A crane bridge hangs from trolleys that run inside a slotted rail. Design the body that joins a trolley's wheels to its load bolt.

Heights are from the rail's underside, lengths from the trolley's middle.

- Rail: slot 30 mm wide, lips 4 mm thick.
- Two fixed axles, 20 mm in diameter, cross the body 44 mm up and 60 mm to either side. Each carries a wheel at both ends.
- The load bolt runs in a steel sleeve of 26 mm outside diameter, parallel to the axles and 33 mm below the underside.
- Buffer strikers sit across both ends, 112 mm from the middle.
- A moving belt's teeth pass 67 mm below the underside; another belt sags to 97 mm above it.
- Loads at the bolt: 4.5 kN down; 7 kN along the bolt in an end-stop collision.
- Indoor dust. 72 a year.

Everything lies in one plane that must pass a 30 mm slot, so a flat plate is the natural body. I laser cut it from 15 mm S235, which leaves 7.5 mm to each lip.

The upper part is 224 x 68 mm, from 14 to 82 mm up, clear of the lips and of the sagging belt. A tongue 56 mm wide goes down through the slot and ends in a 28 mm radius round the sleeve. Its lowest point is at 61 mm, 6 mm above the belt's teeth.

The sideways blow governs. The weakest section lies within the tongue's 12 mm corner radii, 42 mm above the bolt, where 7 kN gives 294 N m and 130 MPa. The vertical load adds little: about 10 MPa beside the sleeve.

The sleeve is welded into a 26.2 mm hole. Welding can pull the plate, so the two axle seats are reamed to 20 mm afterwards and the axles pressed in. Zinc plating follows the weld.

CAD program (build123d, mm):

```python
"""Trolley plate."""

from build123d import *

RAIL_T = 4
WHEEL_D = 80
WHEEL_BASE = 120
WHEEL_Z = RAIL_T + WHEEL_D / 2
TROLLEY_T, TROLLEY_L, TROLLEY_LOW, TROLLEY_HIGH, TONGUE_W = 15, 224, 14, 82, 56
AXLE_D = 20
LOAD_PIN_DROP = 33
EYE_D = 26
WELD_PLAY = 0.2
CUT = Mode.SUBTRACT


def row(count, pitch):
    return [pitch * (k - (count - 1) / 2) for k in range(count)]


with BuildPart() as body:
    with BuildSketch() as flat:
        with Locations((0, (TROLLEY_LOW + TROLLEY_HIGH) / 2)):
            Rectangle(TROLLEY_L, TROLLEY_HIGH - TROLLEY_LOW)
        with Locations((0, -LOAD_PIN_DROP)):
            Rectangle(TONGUE_W, LOAD_PIN_DROP + TROLLEY_LOW, align=(Align.CENTER, Align.MIN))
            Circle(TONGUE_W / 2)
        fillet(flat.vertices().filter_by_position(Axis.Y, 0, TROLLEY_HIGH).filter_by_position(Axis.X, -TONGUE_W, TONGUE_W), 12)
        with Locations((0, -LOAD_PIN_DROP)):
            Circle((EYE_D + WELD_PLAY) / 2, mode=CUT)
        with Locations(*[(x, WHEEL_Z) for x in row(2, WHEEL_BASE)]):
            Circle(AXLE_D / 2, mode=CUT)
    extrude(amount=TROLLEY_T)

result = body.part
```
